Forearm rods on a packing robot end in eyes, each held between the two ears of a clevis. This part is the axle through eye and ears, and a fitter must be able to take it out on site.

What it meets, measured from the eye's middle:
- ears from 8 to 11 mm on each side, bored 10 mm;
- a bearing inner ring between the ears, 7 mm bore, 10 mm outside, 16 mm long;
- on the far side, a separate headed sleeve that fills that ear. Its 7 mm socket reaches from 8 to 10.8 mm, and an M3 screw passes through it along the axis.

The rod pulls with up to 1520 N, reversing at every pick. The ring must stay clamped between pin and sleeve. Open packs lie underneath, so nothing may work out. The hall is dry and parts are wiped. 720 a year.

The pin is a stepped turned part in stainless 303, which cuts freely and needs no coating.

From the head side, a 9.98 mm collar, 3.5 mm long, fills the near ear. Its shoulder lands on the inner ring at 8 mm. The journal then runs through the 7 mm ring with a light press and 2.5 mm on into the sleeve's socket, so the sleeve is centred on it. An M3 thread in the journal's end takes the screw that pulls both together on the ring. Medium thread locker keeps the screw from working out under the reversing pull, and a hand key still undoes it.

The load bends the journal between the ears' middles. With the force spread over the needles, 760 N × 6 mm on a section modulus of 34 mm³ is about 135 MPa, the ring's help left out.

The head is 13 mm across and 2 mm thick, too big for the ear. On a collar of 3 mm, as long as the ear is thick, it would meet the ear just as the shoulder meets the ring, with nothing to spare: if the ring is 0.1 mm short, the two heads pinch the ears and leave it loose. So the collar is 3.5 mm long, ±0.05, and the head stands 0.5 mm off the ear. The 0.45 mm that is sure covers a ring 0.12 mm short and, at general tolerances, a clevis 0.2 mm too wide and a sleeve 0.1 mm too short: 0.42 mm in all. The journal's length of 18.5 mm is held to ±0.05 too: with that ring and a socket 0.1 mm too shallow, it would meet the socket's floor at 18.58 mm and leave the ring loose. A 3 mm hexagon socket holds the pin still while the screw is turned. The head's edge is chamfered 1 mm for wiping.

The part in FreeCAD (millimetres):

```python
"""Joint pin."""

from math import sqrt

import FreeCAD as App
import Part
from FreeCAD import Vector

PITCH = {3: 0.5, 4: 0.7, 5: 0.8, 6: 1, 8: 1.25, 10: 1.5, 12: 1.75}
EYE_RACE = 16
SLIP = 0.04
LIGHT_GRIP = 0.006
CLEVIS_WIDE = 22
PIN_HEAD, PIN_COLLAR, PIN_JOURNAL, PIN_HEAD_THICK, SOCKET_FLATS, SOCKET_DEEP = 13, 10, 7, 2, 3, 2.5
HEAD_GAP = 0.5  # the collar is longer than the ear by this, so the ring is clamped before the heads meet the ears
UP, DOWN = Vector(0, 0, 1), Vector(0, 0, -1)


def hexagon(flats, z):
    """With a flat that faces +x."""
    x = flats / 2
    y, peak = (flats - x) / sqrt(3), flats / sqrt(3)
    corners = [(x, y), (0, peak), (-x, y), (-x, -y), (0, -peak), (x, -y)]
    points = [Vector(*at, z) for at in corners]
    return Part.Face(Part.makePolygon(points + points[:1]))


def drilled(shape, place, direction, d, depth):
    return shape.cut(Part.makeCylinder(d / 2, depth, place, direction)).removeSplitter()


def tapped(shape, place, direction, d, depth):
    """A blind thread, drilled two and a half pitches deeper."""
    shape = drilled(shape, place, direction, d, depth)
    return drilled(shape, place, direction, d - PITCH[d], depth + 2.5 * PITCH[d])


RACE_HALF = EYE_RACE / 2
COLLAR_END = CLEVIS_WIDE / 2 + HEAD_GAP
PIN_R, JOURNAL_R, PIN_TOP = (PIN_COLLAR - SLIP / 2) / 2, (PIN_JOURNAL + LIGHT_GRIP) / 2, COLLAR_END + PIN_HEAD_THICK
PIN_END = RACE_HALF + 2.5
# Two lengths are held to 0.05 either way: the journal's, from -PIN_END to RACE_HALF, and the collar's, from there to COLLAR_END
JOINT_PIN_PROFILE = [(0, -PIN_END), (JOURNAL_R - 0.3, -PIN_END), (JOURNAL_R, -PIN_END + 0.3),
                     (JOURNAL_R, RACE_HALF), (PIN_R - 0.3, RACE_HALF), (PIN_R, RACE_HALF + 0.3), (PIN_R, COLLAR_END),
                     (PIN_HEAD / 2, COLLAR_END), (PIN_HEAD / 2, PIN_TOP - 1), (PIN_HEAD / 2 - 1, PIN_TOP), (0, PIN_TOP)]


def hex_socket(shape, z, flats=SOCKET_FLATS, depth=SOCKET_DEEP):
    return shape.cut(hexagon(flats, z - depth).extrude(Vector(0, 0, depth))).removeSplitter()


points = [Vector(r, 0, z) for r, z in JOINT_PIN_PROFILE]
p = Part.Face(Part.makePolygon(points + points[:1])).revolve(Vector(0, 0, 0), UP, 360)
p = hex_socket(p, PIN_TOP)
p = drilled(p, Vector(0, 0, PIN_TOP), DOWN, SOCKET_FLATS, SOCKET_DEEP + 1)
p = tapped(p, Vector(0, 0, -PIN_END), UP, 3, 8.5)

result = p
Part.show(result)
```
